A racing quadcopter needs a cover over its electronics and motor wires. Datum: middle of the rotors, top of the frame plate; nose to -y. Sizes in mm.
- Four M2-tapped standoffs, tops at z = 16, at (±7.5, -17.7) and (±7.5, 41).
- Arms 13 wide run from the centre to motors at (±53, ±44). Three 1 mm wires lie on each.
- Motor bells, 18.5 across, spin on those points. Propeller blades sweep a radius of 38 there, from z = 12.7 up.
- The board, at z = 3.4 to 4.6, runs out through the cover's sides, about 21 wide there, to posts at (±18, 0), 12 high, which stand outside the cover.
- A receiver reaches z = 16 at y = 26 to 36, within 5 of the middle. Lights beside it must show through.
- The nose piece's body ends at y = -21. Soft sleeves round all four standoffs reach x = ±9.9 and z = 16 under the cover.
- A soft fin lies flat on the cover at z = 18.5, from y = 20 to 45, held by the rear standoffs' screws.
- Warm air must get out toward the tail.
- Crashes on turf; 2,000 a year.

The blades leave 15 mm on each side of the centre line, so the body is 11.2 mm wide per side and 18.4 mm high along the rear half of its ridge. Polycarbonate takes knocks and can be tinted yet let the lights through. The wall is 1 mm.

Four roof-shaped fairings cover the wires. Their ridges fall from about 11 mm beside the body to about 5.5 mm at the end, which keeps them under the blades. Each stops 1.6 mm short of its motor bell in a raised lip, so a cable tie round fairing and arm cannot slip off.

The walls open downward with 1° of draft, so a straight-pull mould makes it without slides, side openings for the board's corners included. Bosses inside the roof stand on the standoffs, and the front screw heads sink into round seats. Over the last 24 mm the side walls rise 2 mm off the plate to let air out.

The part in CadQuery (millimetres):

```python
"""Canopy."""

import math
import cadquery as cq

M2_CLEAR = 2.2
MOTOR_X, MOTOR_Y = 53, 44
SWEEP = math.degrees(math.atan2(MOTOR_Y, MOTOR_X))
ARMS = {"front left": -SWEEP, "front right": 180 + SWEEP, "rear right": 180 - SWEEP, "rear left": SWEEP}
ARM_HALF = 6.5
FRONT_Y = -20.8
STANDOFF_X, STANDOFF_FRONT, STANDOFF_REAR = 7.5, -17.7, 41
STANDOFF_H = 16
STANDOFFS = [(x, y) for y in (STANDOFF_FRONT, STANDOFF_REAR) for x in (STANDOFF_X, -STANDOFF_X)]
WALL, DRAFT = 1, 1
SPINE_HALF, EAVE_Z, RIDGE_Z, EAVE_R, RIDGE_R = 11.2, 17, 18.5, 1.4, 10
SPINE_END, END_RAKE = 46, 5
CHIN_CUT, TAIL_CUT = (2.2, 3.5), (24, 2)  # run and rise of the side walls' lower edge at each end
WEDGE_Z, WEDGE_HALF, WEDGE_SLOPE, WEDGE_FALL, WEDGE_R = 23.2, 9, 35, 9, 1.8
FAIRING_ROOT, FAIRING_END = (8, 13.3), (58, 5.6)  # distance from the centre along the arm, and height of the gable there
FAIRING_EAVE, FAIRING_R, BLEND_R = 2.2, 1.8, 1.5
LIP_T, LIP_HALF, LIP_EAVE, LIP_Z = 1.3, 7.5, 4, 7.5
WINDOW = [(10.6, 0, 0), (5.6, 9.4, 3), (2.6, 12.4, 3)]  # y, z and radius of the side opening's corners
BOSS_D, FIN_PAD_D = 6, 5
SEAT_D, SEAT_Z, FIN_Z = 3.7, 17.1, 18.5


def rounded(corners, plane):
    """A polygon on a plane from (x, y, corner radius)."""
    face = cq.Face.makeFromWires(cq.Wire.makePolygon([cq.Vector(x, y, 0) for x, y, _ in corners], close=True))
    for x, y, radius in corners:
        if radius > 0.1:
            corner = min(face.Vertices(), key=lambda v: math.hypot(v.X - x, v.Y - y))
            face = face.fillet2D(radius, [corner])
    return face.moved(plane.location)


def prism(face, path):
    """A face extruded along a vector."""
    return cq.Workplane(obj=cq.Solid.extrudeLinear(face, cq.Vector(*path)))


def side_prism(corners, half):
    """An outline in (y, z, corner radius), extruded from -half to half in x."""
    return prism(rounded(corners, cq.Plane.named("YZ", (-half, 0, 0))), (2 * half, 0, 0))


def both_sides(half):
    """The corners of a symmetric outline from those of its +x side."""
    return half + [(-x, *rest) for x, *rest in reversed(half) if x]


def gable(half, eave, ridge, eave_r, ridge_r, plane, inset=0.0, foot=-3.0, draft=DRAFT):
    """The section of a roof on two drafted walls; inset moves every side in."""
    lean = math.tan(math.radians(draft))
    pitch = (ridge - eave) / (half - eave * lean)
    half, ridge = half - inset, ridge - inset * math.hypot(1, pitch)
    x = (half - ridge * lean) / (1 - pitch * lean)
    return rounded(both_sides([(half - foot * lean, foot, -inset), (x, ridge - x * pitch, eave_r - inset), (0, ridge, ridge_r - inset)]), plane)


def across(y):
    """The plane across the craft at y, with x to the left and z up."""
    return cq.Plane(origin=(0, y, 0), xDir=(1, 0, 0), normal=(0, -1, 0))


def fairing_section(u, inset=0.0, foot=-3.0):
    (u0, z0), (u1, z1) = FAIRING_ROOT, FAIRING_END
    ridge = z0 + (z1 - z0) * (u - u0) / (u1 - u0)
    return gable(ARM_HALF, FAIRING_EAVE, ridge, 0, FAIRING_R, cq.Plane.named("YZ", (u, 0, 0)), inset, foot)


def spine(inset):
    """The canopy's body with its raised wedge, longer than it ends up."""
    start, length = FRONT_Y - 1 - inset, SPINE_END - FRONT_Y + 2 + 2 * inset
    fall = math.tan(math.radians(WEDGE_FALL))
    peak = WEDGE_Z + (FRONT_Y - start) * fall
    body = prism(gable(SPINE_HALF, EAVE_Z, RIDGE_Z, EAVE_R, RIDGE_R, across(start), inset, -3 - inset), (0, length, 0))
    eave = peak - WEDGE_HALF * math.tan(math.radians(WEDGE_SLOPE))
    run = length / 1.8
    wedge = prism(gable(WEDGE_HALF, eave, peak, inset, WEDGE_R, across(start), inset, eave - 3, 0), (0, run, -fall * run))
    return body.union(wedge)


def fairing(inset):
    sections = [
        fairing_section(FAIRING_ROOT[0] - inset, inset, -2 - 2 * inset),
        fairing_section(FAIRING_END[0] - LIP_T / 2 + 2 * inset, inset, -2 - 2 * inset),
    ]
    return cq.Workplane(obj=cq.Solid.makeLoft([s.outerWire() for s in sections], True))


def lip():
    """The raised end of a fairing, which keeps its tie on."""
    end, lean = FAIRING_END[0], LIP_Z * math.tan(math.radians(DRAFT))
    width = LIP_HALF + 1
    body = prism(gable(LIP_HALF, LIP_EAVE, LIP_Z, 0.6, FAIRING_R, cq.Plane.named("YZ", (end, 0, 0)), foot=0), (-LIP_T, 0, 0))
    profile = rounded(
        [(end - LIP_T, 0, 0), (end, 0, 0), (end - lean, LIP_Z, 0), (end - LIP_T + lean, LIP_Z, 0)],
        cq.Plane.named("XZ", (0, width, 0)),
    )
    return body.intersect(prism(profile, (0, -2 * width, 0)))


def on_arms(body, part):
    """The body joined with a copy of the part on every arm."""
    for angle in ARMS.values():
        body = body.union(part.rotate((0, 0, 0), (0, 0, 1), angle))
    return body


def is_blend(edge):
    """Whether an edge is where a fairing's roof meets the spine's wall."""
    c = edge.Center()
    return abs(abs(c.x) - SPINE_HALF) < 0.25 and abs(c.y) < -FRONT_Y - 2 and FAIRING_EAVE + 1 < c.z < EAVE_Z - 3


def canopy_skin():
    """The canopy's outside as one solid."""
    top = WEDGE_Z + 1
    skin = on_arms(spine(0), fairing(0))
    skin = skin.edges().filter(is_blend).fillet(BLEND_R)
    skin = on_arms(skin, lip())
    for x, y in STANDOFFS[2:]:
        skin = skin.union(cq.Workplane(obj=cq.Solid.makeCone(FIN_PAD_D / 2 + 0.3, FIN_PAD_D / 2, FIN_Z - STANDOFF_H, cq.Vector(x, y, STANDOFF_H))))
    ends = side_prism(
        [(FRONT_Y, 0, 0), (SPINE_END, 0, 0), (SPINE_END - top * math.tan(math.radians(END_RAKE)), top, 0), (SPINE_END + 5, top, 0), (SPINE_END + 5, -5, 0), (FRONT_Y - 5, -5, 0),
         (FRONT_Y - 5, top, 0), (FRONT_Y + top * math.tan(math.radians(DRAFT)), top, 0)],
        SPINE_HALF + 0.5,
    )
    below = cq.Workplane("XY", origin=(0, 0, -10)).box(150, 150, 10, centered=(True, True, False))
    return skin.cut(ends).cut(below)


def canopy_room():
    """All that is taken out of the skin from below: the hollow, the side openings, the cut corners at the front and the air gaps along the tail."""
    room = on_arms(spine(WALL), fairing(WALL))
    for x, y in STANDOFFS:
        room = room.cut(cq.Workplane(obj=cq.Solid.makeCone(BOSS_D / 2, BOSS_D / 2 + 0.2, 3, cq.Vector(x, y, STANDOFF_H))))
    room = room.union(side_prism(both_sides([(WINDOW[0][0], -1, 0), *WINDOW]), 30))
    run, rise = CHIN_CUT
    room = room.union(side_prism([(FRONT_Y + run, 0, 0), (FRONT_Y - run, 2 * rise, 0), (FRONT_Y - run, 0, 0)], SPINE_HALF + 0.3))
    run, rise = TAIL_CUT
    return room.union(side_prism([(SPINE_END - run, 0, 0), (SPINE_END, 0, 0), (SPINE_END, rise, 0)], SPINE_HALF + 0.3))


def canopy_holes():
    """Screw holes, and the seats of the front screws."""
    holes = cq.Workplane("XY", origin=(0, 0, STANDOFF_H)).pushPoints(STANDOFFS).circle(M2_CLEAR / 2).extrude(5)
    seats = cq.Workplane("XY", origin=(0, 0, SEAT_Z)).pushPoints(STANDOFFS[:2]).circle(SEAT_D / 2).extrude(4, taper=-3 * DRAFT)
    return holes.union(seats)


result = canopy_skin().cut(canopy_room()).cut(canopy_holes())
```
